- Holds four charging contacts behind the front skirt of a mobile robot, round a docking receiver that is fixed in the skirt.
- Datum: the skirt's inner face, and the middle of the group. The skirt is 3 mm ABS, with a round-ended window of 26.6 x 7.6 mm for each contact.
- Contacts are brass, 26 x 7 mm with round ends and 9.5 mm long, centred at (±19, ±18.5). They must stand 1.5 mm proud of the skirt.
- Behind each is a 6.4 mm boss, 3.2 mm long, tapped M3. A cable lug is clamped on its end and must press on brass, not on the holder.
- The receiver's body, 13.9 mm across, passes through the middle.
- Left and right pairs are opposite poles at 29.4 V, 10 A a contact. The dock pushes each inward with about 10 N.
- 1,200 a year.

The contacts have to be insulated, located and backed against the dock's push. A block of ABS does all three and bonds well to the ABS skirt.

Each contact sits in a round-ended pocket with 0.2 mm play, which stops it turning when its screw is tightened. The depth follows from the stack: 9.5 - 3 - 1.5 = 5 mm. Under it stays a 3 mm floor that takes the 10 N, with a 6.6 mm hole for the boss. The boss therefore stands out 0.2 mm behind, and the lug closes on brass. That makes the block 8 mm thick.

At 80 x 56 mm it leaves at least 5.9 mm of bonding land outside the pockets. The two poles are 12 mm apart. A 14.5 mm hole passes the receiver.

All cuts run straight through or in from the front, so the block is sawn from bar and milled; 1,200 a year does not call for a mould.

The model, in FreeCAD:

```python
"""Contact block. Its front lies on z = 0."""

import FreeCAD as App
import Part
from FreeCAD import Vector

CLEAR = {3: 3.4, 4: 4.5, 5: 5.5, 6: 6.6, 8: 9}
CONTACT_GRID = (38, 37)
CONTACT_SIZE = (26, 7)
BLOCK_SIZE, BLOCK_POCKET, BLOCK_EYE = (80, 56, 8), 5, 14.5
CONTACT_SEAT = [size + 0.2 for size in CONTACT_SIZE]


def slot(length, width, depth):
    """A slot centred on the origin, from z = 0 down."""
    r = width / 2
    x = length / 2 - r
    wire = Part.Wire([
        Part.LineSegment(Vector(-x, -r, 0), Vector(x, -r, 0)).toShape(),
        Part.Arc(Vector(x, -r, 0), Vector(x + r, 0, 0), Vector(x, r, 0)).toShape(),
        Part.LineSegment(Vector(x, r, 0), Vector(-x, r, 0)).toShape(),
        Part.Arc(Vector(-x, r, 0), Vector(-x - r, 0, 0), Vector(-x, -r, 0)).toShape(),
    ])
    return Part.Face(wire).extrude(Vector(0, 0, -depth))


length, width, height = BLOCK_SIZE
block = Part.makeBox(length, width, height, Vector(-length / 2, -width / 2, -height))

seat = slot(*CONTACT_SEAT, BLOCK_POCKET)
for x in (-CONTACT_GRID[0] / 2, CONTACT_GRID[0] / 2):
    for y in (-CONTACT_GRID[1] / 2, CONTACT_GRID[1] / 2):
        block = block.cut(seat.translated(Vector(x, y, 0)))
        block = block.cut(Part.makeCylinder(CLEAR[6] / 2, height, Vector(x, y, -height)))

# the docking eye passes here
block = block.cut(Part.makeCylinder(BLOCK_EYE / 2, height, Vector(0, 0, -height)))

result = block
Part.show(result)
```
